- A small gearmotor drives a ball screw through a flexible coupling. This part holds the motor on the end of the beam.
- Datum: top edge of the beam's end face, middle of its width; heights upwards.
- Beam end: two M5 threads at x ±10, height -10. They scatter by a few tenths, so the motor must be adjustable to the screw's line.
- Screw axis: height 25.
- Motor: 37 across; centring boss 12 across and 6 long; four M3 threads, 5.5 deep, on a 31 circle; shaft end 20.5 from the motor's face.
- The coupling, 19 across, ends 0.5 inside the beam's end. It grips the shaft over its first 7.5 mm, and the ball screw's end stands 17.5 mm in.
- Torque: 0.08 N m.
- 150 a year, in a classroom.

With so little torque, position decides the shape, not strength. It is a flat plate of 6061, 60 x 81 x 10, milled in one setting so that the motor's bore and the screw holes agree.

The thickness sets how far the shaft enters the coupling: 20.5 - 10 - 0.5 = 10 mm. That fills the 7.5 mm grip and stops 7.5 mm short of the ball screw.

A 12 mm bore with a small lead-in centres the boss, and four 3.4 mm holes take M3 screws from the coupling's side, 4 mm into the motor. The screws sit outside the coupling's 19 mm.

The two holes to the beam are 5.8 rather than 5.5, which lets the plate float 0.4 mm each way until the motor is in line. Their counterbores, 5.2 deep, leave 4.8 mm under the heads.

The model, in FreeCAD:

```python
"""Travel motor plate, drawn lying flat: the heights run along y, and the face at z = 0 meets the beam's end."""

import math
import FreeCAD as App
import Part
from FreeCAD import Vector

CLEAR = {3: 3.4, 4: 4.5, 5: 5.5}
SPOT = {3: 6.5, 5: 10}  # counterbores
LEAD_IN = 0.5
CELL = 20
CELL_R = 1.5
AXIS_H = 25
PLATE_HOLE, PLATE_SINK = 5.8, 5.2  # a motor plate is centred on its ball screw before its screws are tightened
BOSS_D = 12
MOTOR_PCD = 31
MOTOR_HOLES = [(MOTOR_PCD / 2 * math.cos(math.radians(a)), MOTOR_PCD / 2 * math.sin(math.radians(a))) for a in (45, 135, 225, 315)]
TRAVEL_PLATE = dict(t=10, width=60, top=61, cores=(-10, 10))
UP = Vector(0, 0, 1)


def holes(d, depth, face, *points):
    """Holes from these points, on a face that looks that way."""
    return [Part.makeCylinder(d / 2, depth, Vector(*p), -face) for p in points]


def lead_ins(d, face, *points, width=LEAD_IN):
    return [Part.makeCone(d / 2 + width, d / 2, width, Vector(*p), -face) for p in points]


size = TRAVEL_PLATE

t = size["t"]
plate = Part.makeBox(size["width"], size["top"] + CELL, t, Vector(-size["width"] / 2, -CELL, 0))
plate = plate.makeFillet(CELL_R, [e for e in plate.Edges if e.BoundBox.ZLength > t / 2])

cuts = holes(BOSS_D, t, UP, (0, AXIS_H, t))
cuts += lead_ins(BOSS_D, UP, (0, AXIS_H, t))
cuts += holes(CLEAR[3], t, UP, *((x, AXIS_H + y, t) for x, y in MOTOR_HOLES))
cuts += holes(PLATE_HOLE, t, UP, *((x, -CELL / 2, t) for x in size["cores"]))
cuts += holes(SPOT[5], PLATE_SINK, UP, *((x, -CELL / 2, t) for x in size["cores"]))
for tool in cuts:
    plate = plate.cut(tool)

result = plate.removeSplitter()
Part.show(result)
```
